Heights are from the top face of a fixed sleeve.
- Carries a flowmeter's head and lets it swivel 170° each way.
- Sleeve: 35 mm outside; bore 24 mm down to -19.8, then 22 mm from -21.5 to -27. Four M5 set screws point inwards at -17.
- Stop: a track in the sleeve's face, 3.2 mm wide and 3 mm deep at 14.75 mm radius, for a 3 x 10 mm spring pin.
- Head: internal thread M24 x 1.5 starting 4 mm inside a flat neck face 34 mm across, with an O-ring in a recess there.
- Seal to the sleeve: O-ring 19 x 2.
- Six leads, a 2.6 mm bundle, pass up the middle through at least 20 mm of poured epoxy. If a sensor leaks, this holds 25 bar.
- 3,000 a year.

Turning, sealing and a second gas barrier meet here. The piece is turned from 41 mm hexagon bar in 304; the hexagon gives a spanner hold and a 40 mm seat for the head's neck.

Below, a stepped journal fits the sleeve's two bores. A groove 18.5 mm across takes the set screws at any angle. With gas in the sleeve the adapter is pushed up by 950 N, or 238 N on each screw. The O-ring's groove lies below the screws, so their tapped holes stay outside the seal. It is 19 mm across and squeezes the cord by 25%.

Above, a 14 mm cup 27 mm deep holds the epoxy. Its floor steps in to the 10 mm wireway and carries a bung. A ring groove of 16.5 mm keys the epoxy: 385 N on 60 mm² is 6.4 MPa. The stop pin's hole is 7.5 mm deep, so 2.5 mm of pin runs in the track.

CAD program (CadQuery, mm):

```python
"""Neck adapter."""

import math

import cadquery as cq

CORD_W = 2.8
NECK_M = 24


def hex_blank(flats, z0, z1):
    """The turned outline round a hexagon, chamfered at both ends."""
    corners, edge = round(1.16 * flats, 1), round(0.055 * flats, 1)
    return [(flats - 1, z0), (corners, z0 + edge), (corners, z1 - edge), (flats - 1, z1)]


SLEEVE_D = 35
JOURNAL_D, SWIVEL_D, SWIVEL_L, WIREWAY_D = 24, 22, 26.5, 10
SET_SCREW_Z = -17
ADAPTER_AF, ADAPTER_HEX, ADAPTER_SEAT, ADAPTER_TOP = 41, 5, 27, 43
SWIVEL_RING_Z = -23.5  # it seals inboard of the set screws
SCREW_GROOVE = (18.5, SET_SCREW_Z - 2.6, SET_SCREW_Z + 2.6)
RING_GROOVE = (19, SWIVEL_RING_Z - CORD_W / 2, SWIVEL_RING_Z + CORD_W / 2)
STOP_PIN_D = 3
STOP_PIN_TOP = 7.5
TRACK_R = (JOURNAL_D + SLEEVE_D) / 4
ADAPTER_OUT = [(SWIVEL_D - 1, -SWIVEL_L), (SWIVEL_D - 0.06, 0.5 - SWIVEL_L), (SWIVEL_D - 0.06, SET_SCREW_Z),
               (JOURNAL_D - 0.06, SET_SCREW_Z), (JOURNAL_D - 0.06, 0), (SLEEVE_D - 1, 0), (SLEEVE_D, 0.5),
               (SLEEVE_D, ADAPTER_HEX), *hex_blank(ADAPTER_AF, ADAPTER_HEX, ADAPTER_SEAT), (NECK_M, ADAPTER_SEAT),
               (NECK_M, ADAPTER_TOP - 1), (NECK_M - 2, ADAPTER_TOP)]
CUP_D = 14
CUP_FLOOR = 16
CUP_GROOVE = (CUP_D + 2.5, 20, 25)  # it keys the potting against line pressure, should a sheath leak


def turned(*steps):
    """Revolves (diameter, z) steps about z."""
    outline = [(0, steps[0][1]), *[(d / 2, z) for d, z in steps], (0, steps[-1][1])]
    return cq.Workplane("XZ").polyline(outline).close().revolve(360, (0, 0, 0), (0, 1, 0))


def rod(d, z0, z1):
    return cq.Workplane("XY").workplane(offset=z0).circle(d / 2).extrude(z1 - z0)


def tube(d, bore, z0, z1):
    return cq.Workplane("XY").workplane(offset=z0).circle(d / 2).circle(bore / 2).extrude(z1 - z0)


def groove(d, z0, z1):
    return tube(d + 10, d, z0, z1)


def hexagon(flats, z0, z1):
    corners = flats / math.cos(math.pi / 6)
    return cq.Workplane("XY").workplane(offset=z0).polygon(6, corners).extrude(z1 - z0)


result = (
    turned(*ADAPTER_OUT)
    .intersect(hexagon(ADAPTER_AF, -SWIVEL_L, ADAPTER_TOP))
    .cut(groove(*SCREW_GROOVE))
    .cut(groove(*RING_GROOVE))
    .cut(rod(WIREWAY_D, -SWIVEL_L, ADAPTER_TOP))
    .cut(rod(CUP_D, CUP_FLOOR, ADAPTER_TOP))
    .cut(rod(*CUP_GROOVE))
    .cut(rod(STOP_PIN_D, 0, STOP_PIN_TOP).translate((TRACK_R, 0, 0)))
)
```
